Behind the top of a cabinet's door, a header joins two posts, holds the lock's cam and roofs the recess between door and inner cover. Heights are from the floor, depths from the door skin's rear face, widths from the middle.
- Posts: 260 mm apart.
- Roof sheet: underside at 1996 mm, two M5 screws 90 mm each side, 37.2 mm deep.
- Inner cover: top edge at 1943 mm, 112 mm deep. No finger may pass over it.
- Lock: axis in the middle at 1981 mm. The cam is 14 mm wide, reaches 26 mm, and its front face is 25.5 mm deep. Locked, it hangs down; unlocked, it points right and leaves with the door.
- Two rubber buffers, 24 mm long with 6 mm stems, stop the door 50 and 98 mm to the right, at 1978 mm.
- The door's earth lead ends on an M5 stud 22 mm to the left, and is tied 52 mm to the left.
- 1,000 a year.

Lock, buffers and earth lead need one upright face behind the door, so the header is a channel with unequal flanges. It is laser cut from DC01 steel, folded, welded between the posts and powder coated.

The web stands 24 mm behind the skin, which is the buffers' length. The cam turns 25.5 mm behind it, so 1.5 mm sheet just fills the space between.

The web runs from 1945 to 1996 mm. Its 42 x 16 mm slot lets the unlocked cam out with 1 mm above and below. When the cam hangs down, its last 18 mm lies behind solid sheet.

The lower flange is 91 mm deep and reaches past the inner cover, leaving a 2 mm gap over the cover's edge. The upper one is only 24 mm deep, enough for the roof's two press-in nuts.

Two 10 x 4 mm slots leave a 6 mm bar for the lead's cable tie.

The part in OpenSCAD (millimetres):

```openscad
// Header.

$fn = 96;

CLINCH_HOLE = 6.4;
BOND_STUD_D = 5;
CUT_R = 2;
WIDTH = 300;
SIDE_X = WIDTH / 2;
POST_W = 20;
OPENING_Y = 483;  // half the clear length between front and rear posts; depths below count from its middle, negative toward the door
INNER_X = SIDE_X - POST_W;
HEADER_Z = 1945;
HEADER_TOP = 1996;
HEADER_T = 1.5;
UPRIGHT_T = 2;
ROOF_SCREWS = [for (x = [-90, 90]) [x, -494]];
TIE_SLOT = [4, 10];
TIE_SLOT_R = 1.5;
DOOR_T = 0.8;
DOOR_Y = -532;
LOCK_Z = 1981;
CAM_SLOT = [42, 16];  // lets the unlocked cam through the header
CAM_SLOT_X = 11;
BUFFER_XS = [50, 98];
BUFFER_Z = 1978;
BUFFER_L = 24;
BUFFER_STEM = 6;
HEADER_Y = DOOR_Y + DOOR_T + BUFFER_L;
BOND_X = -22;
BOND_Z = 1974;
BOND_TIE_X = -52;
COVER_Y = -419.5;
COVER_T = 1.5;
FLANGE_Y = COVER_Y + COVER_T;  // rear face of the inner cover, which lies on two upright angles
SEAT_Y = FLANGE_Y + UPRIGHT_T;  // rear face of those angles, where the header's lower flange ends
LEAD_TIE_BAR = 6;
EPS = 0.01;

function arc(centre, r, from, to, steps = $fn / 4) =
    [for (i = [0:steps])
        let (a = from + (to - from) * i / steps)
        centre + r * [cos(a), sin(a)]];

function about(middle, size) = [middle - size / 2, middle + size / 2];

// Section of folded sheet: a web with a flange at its top and one at its foot, r is the inside radius.
module channel(top, foot, high, t, r) {
    low_bend = [r + t, r + t];
    high_bend = [r + t, high - r - t];
    polygon(concat(
        [[top, high]],
        arc(high_bend, r + t, 90, 180),
        arc(low_bend, r + t, 180, 270),
        [[foot, 0], [foot, t]],
        arc(low_bend, r, 270, 180),
        arc(high_bend, r, 180, 90),
        [[top, high - t]]
    ));
}

module window(size, r) {
    offset(r = r)
        square([size.x - 2 * r, size.y - 2 * r], center = true);
}

// Two slots along x, for a cable tie round the web between them.
module tie_slots(x, y) {
    for (v = about(y, LEAD_TIE_BAR + TIE_SLOT[0]))
        translate([x, v])
            window([TIE_SLOT[1], TIE_SLOT[0]], TIE_SLOT_R);
}

// Openings in the upright web, drawn in x and z.
module web_openings() {
    translate([CAM_SLOT_X, LOCK_Z - HEADER_Z])
        window(CAM_SLOT, CUT_R);
    for (x = BUFFER_XS)
        translate([x, BUFFER_Z - HEADER_Z])
            circle(d = BUFFER_STEM);
    translate([BOND_X, BOND_Z - HEADER_Z])
        circle(d = BOND_STUD_D);
    tie_slots(BOND_TIE_X, BOND_Z - HEADER_Z);
}

// Joins the posts behind the door's top; its lower flange roofs the recess.
// z = 0 is its underside, 1945 above the floor; y = 0 is the web's front face, 24 behind the door's skin, and y points into the cabinet.
module header() {
    high = HEADER_TOP - HEADER_Z;
    difference() {
        rotate([90, 0, 90])
            linear_extrude(2 * INNER_X, center = true)
                channel(-OPENING_Y - HEADER_Y, SEAT_Y - HEADER_Y, high, HEADER_T, HEADER_T);
        rotate([90, 0, 0])
            linear_extrude(2 * (HEADER_T + EPS), center = true)
                web_openings();
        for (p = ROOF_SCREWS)
            translate([p.x, p.y - HEADER_Y, high - HEADER_T - EPS])
                cylinder(d = CLINCH_HOLE, h = HEADER_T + 2 * EPS);
    }
}

header();
```
